Two folding propeller blades on a drone are held between a lower seat and this part. Take z = 0 at the top of the seat's central block, 30.6 x 30 mm, on the rotor's axis.

Four M4 x 35 screws at x ±9, y ±10 come down through this part and 21.5 mm of seat into the motor. Between 8 and 9 mm of thread must enter there: less is weak, more stands out toward the motor's fixed part. The blades' pivot pins stand at x = ±28. They are 8.03 mm across, rise to z = 2, and have a 0.5 mm chamfer and an M5 thread at the end. Round each pin, a 22 mm rubber pad presses up from below and needs a full flat face.

At top speed each pin pushes outward here with 1.85 kN. Nothing limits the space above. The drone flies in rain. Yearly need: 800.

Without support up here, each pin would stand out of the seat alone against the blade's pull. So the cover is a tie between the two pin ends, milled from 7075-T6 and anodised.

The screws settle the thickness: 35 - 21.5 - 5 = 8.5 mm enters the motor, in the middle of the allowed range.

At each pivot a pocket 8.2 mm wide and 2 mm deep takes the pin's end. The pin's chamfer leaves 1.5 mm of wall to carry the side load: 1,850 / (8 x 1.5) = 154 MPa, well within the alloy. Above it, a 5.5 mm hole lets an M5 screw draw the cover down on the pin, so the ears can't lift under the pads.

The ears have a 13 mm radius, 2 mm beyond the pads. They run into a 42 mm disc that surrounds the four 4.5 mm screw holes, with 5.5 mm fillets in the corners between. There is also a plain 10 mm hole in the middle.

The part in FreeCAD (millimetres):

```python
"""Hub cover."""

import FreeCAD as App
import Part
from FreeCAD import Vector

CLEAR = {2.5: 2.9, 3: 3.4, 4: 4.5, 5: 5.5, 6: 6.6, 8: 9}
SPIGOT_D = 10
PIVOT_X = 28
HUB_COVER_T = 5
HUB_DISC_D = 42
HUB_EAR_R = 13
HUB_FILLET = 5.5
HUB_SCREW = (9, 10)
BLADE_PIN_SINK = 2
BLADE_PIN_PILOT = 8.2


def corners(x, y):
    return [(x, y), (-x, y), (-x, -y), (x, -y)]


PIVOTS = [(PIVOT_X, 0), (-PIVOT_X, 0)]


def bores(body, places, diameter, depth=HUB_COVER_T):
    return body.cut([Part.makeCylinder(diameter / 2, depth, Vector(x, y, 0)) for x, y in places])


def hub_blank():
    a, b, c, d = [Vector(x, y, 0) for x, y in corners(PIVOT_X, HUB_EAR_R)]
    end = Vector(PIVOT_X + HUB_EAR_R, 0, 0)
    slot = Part.Wire([
        Part.LineSegment(a, b).toShape(),
        Part.Arc(b, -end, c).toShape(),
        Part.LineSegment(c, d).toShape(),
        Part.Arc(d, end, a).toShape(),
    ])
    ears = Part.Face(slot).extrude(Vector(0, 0, HUB_COVER_T))
    disc = Part.makeCylinder(HUB_DISC_D / 2, HUB_COVER_T)
    blank = disc.fuse(ears).removeSplitter()
    necks = [
        e for e in blank.Edges
        if e.BoundBox.ZLength > HUB_COVER_T / 2 and abs(e.CenterOfMass.x) < HUB_DISC_D / 2
    ]
    return blank.makeFillet(HUB_FILLET, necks)


cover = hub_blank()
cover = bores(cover, [(0, 0)], SPIGOT_D)
cover = bores(cover, corners(*HUB_SCREW), CLEAR[4])
cover = bores(cover, PIVOTS, CLEAR[5])
cover = bores(cover, PIVOTS, BLADE_PIN_PILOT, BLADE_PIN_SINK)

result = cover
Part.show(result)
```
